A small toy motor drives a gearbox at right angles to its shaft. This part sits on the motor shaft and makes the first reduction.

1. Motor shaft: 2.0 mm across, knurled, standing 9.4 mm out of the motor's front face. A boss round it is 1.6 mm high.
2. It drives a nylon wheel with 16 straight teeth of module 0.5 and 20° pressure angle. The wheel's axis passes 6.5 mm from the shaft's axis, at right angles, 7.4 mm in front of the motor's face.
3. The reduction in this mesh is 16:1.
4. Speed up to 8,500 rpm; torque 0.5 N mm running and 1.7 N mm stalled.
5. Greased, indoors.
6. Fitted in the works, with no glue or set screw.
7. 100,000 a year, moulded; a single side action is allowed.

Sixteen teeth and 16:1 mean a single thread. The centre distance settles the rest: the wheel's pitch diameter is 8 mm, so the worm's is 2 × 6.5 - 8 = 5 mm.

Acetal slides well on nylon and moulds accurately. The mould parts through the axis, and a side pin forms the bore.

The worm is 8.5 mm long. Starting 2.2 mm from the motor's face, it clears the boss and reaches at least 3 mm past the wheel's centre on both sides.

The bore is 1.94 mm, a grip of 0.06 mm on the knurled shaft. At stall the fit has to hold 1.7 N mm, or 1.7 N round the shaft's surface, and an estimated 2.5 N of thrust along it. The bore is 7.5 mm deep and the shaft fills 7.2 mm of it, so the closed end doesn't stop the worm short. About 0.9 mm of wall is left under the thread. A 0.3 mm chamfer leads the shaft in.

CAD program (build123d, mm):

```python
"""Worm. One start, right hand; its groove crosses +x at z = 0, the open end, 2.2 mm in front of the motor's face; z runs away from the motor."""

import math
from build123d import *

PLAY = 0.2  # the groove's cutter stands out half of this past the thread's crest
GRIP = 0.06  # interference of the worm
DRAFT = 1
LEAD = 0.3  # lead-in chamfers
BOX_M = 0.5
WORM_D = 5
WORM_L = 8.5
WORM_LEAD = math.pi * BOX_M
WORM_BORE = 7.5  # deep
PRESSURE = 20
BACKLASH = 0.2  # by which the groove is wider than half the pitch, in modules
MOTOR_SHAFT = 2
ON_BASE = (Align.CENTER, Align.CENTER, Align.MIN)


def post(at, d, start, end, draft=DRAFT):
    """A round boss or core pin along z, d across at start and drafted toward end."""
    tip = d / 2 - abs(end - start) * math.tan(math.radians(draft))
    with BuildPart() as pin:
        with BuildSketch(Plane((*at, 0), x_dir=(1, 0, 0), z_dir=(0, -1, 0))):
            Polygon(*[(0, start), (d / 2, start), (tip, end), (0, end)][::1 if end > start else -1], align=None)
        revolve(axis=Axis((*at, 0), (0, 0, 1)))
    return pin.part


def mouth(at, d, z, way, lead=LEAD):
    """The lead-in of a hole whose mouth lies at z and looks up (1) or down (-1)."""
    return post(at, d + 2 * lead, z, z - way * lead, 45)


tip, root, slope = WORM_D / 2 + BOX_M, WORM_D / 2 - 1.25 * BOX_M, math.tan(math.radians(PRESSURE))
half = lambda r: WORM_LEAD / 4 + BOX_M * BACKLASH / 2 + (r - WORM_D / 2) * slope
with BuildPart() as groove:
    with BuildLine():
        turn = Helix(WORM_LEAD, WORM_LEAD, WORM_D / 2)
    with BuildSketch(Plane.XZ):
        over = tip + PLAY / 2
        Polygon((root, -half(root)), (over, -half(over)), (over, half(over)), (root, half(root)), align=None)
    sweep(path=turn, is_frenet=True)
with BuildPart() as worm:
    Cylinder(tip, WORM_L, align=ON_BASE, rotation=(0, 0, 90))
    for k in range(-1, math.ceil(WORM_L / WORM_LEAD) + 1):
        with Locations((0, 0, k * WORM_LEAD)):
            add(groove.part, mode=Mode.SUBTRACT)
    add(post((0, 0), MOTOR_SHAFT - GRIP, 0, WORM_BORE, 0), mode=Mode.SUBTRACT)
    add(mouth((0, 0), MOTOR_SHAFT - GRIP, 0, -1), mode=Mode.SUBTRACT)

result = worm.part
```
